The welded hull of a tracked robot is a folded steel trough closed by a flat rear plate, and the plate's two lower corners are notched; this part closes the notches from inside, so that the hull keeps out water and mud. Measured from the trough's underside and centre line, the inner floor is at 4 mm, the inner walls are at 226 mm to each side, and the bend between them has an inner radius of 5 mm. Each notch runs from 216 mm outward and up to 34 mm; ahead of the plate's inner face 40 mm are free, there is no load beyond splashes and stones, and 30 a year are needed.

Two openings, each 10 mm wide inside the walls and 30 mm high, have to be shut for good. Two small patches would each need holding in place for welding. One strip across the whole hull, 451 mm wide, places itself between the walls and on the floor. The walls are 452 mm apart, but a folded trough easily comes out half a millimetre narrower, which would jam a strip of the full 452 mm above the floor. The welds fill the 0.5 mm that the narrower strip leaves at each side.

It is cut by laser from 4 mm S235, which welds to the hull and is powder coated with it. The lower corners are rounded 5 mm to lie in the trough's bends. The top edge is at 50 mm, 16 above the notches, which leaves a land on the rear plate for the weld. It stays flat: nothing here asks for a fold.

CAD program (build123d, mm):

```python
"""Rear sill. Closes the rear plate's notched corners from inside"""

from build123d import *

def mirrored(half):
    """A whole outline from its right half."""
    return [*half, *[(-p[0], *p[1:]) for p in reversed(half)]]


HULL_X = 230
STEEL, STEEL_BEND = 4, 5  # sheet of hull and deck
HULL_IN = HULL_X - STEEL
SILL_X = HULL_IN - 0.5  # play at each side, for a trough that is folded narrow; the welds fill it
CORNER_NOTCH = (14, 34)


def across(axis, at):
    """The sketch plane square to an axis: its coordinates are (y, z), (x, z) or (x, y)."""
    return {"x": Plane.YZ.offset(at), "y": Plane.XZ.offset(-at), "z": Plane.XY.offset(at)}[axis]


def outline(corners, plane):
    """A sketch through corners (a, b), or (a, b, radius) where they are rounded."""
    with BuildSketch(plane) as sketch:
        with BuildLine():
            Polyline(*[p[:2] for p in corners], close=True)
        make_face()
        for a, b, radius in (p for p in corners if len(p) == 3 and p[2]):
            fillet(sketch.vertices().sort_by_distance((a, b, 0))[0], radius)
    return sketch.sketch


def prism(axis, start, end, corners, mode=Mode.ADD):
    """An outline extruded along an axis."""
    extrude(outline(corners, across(axis, start)), amount=end - start, dir=[float(axis == k) for k in "xyz"], mode=mode)


with BuildPart() as sill:
    prism("y", 0, STEEL, mirrored([(SILL_X, STEEL, STEEL_BEND), (SILL_X, CORNER_NOTCH[1] + 16)]))

result = sill.part
```
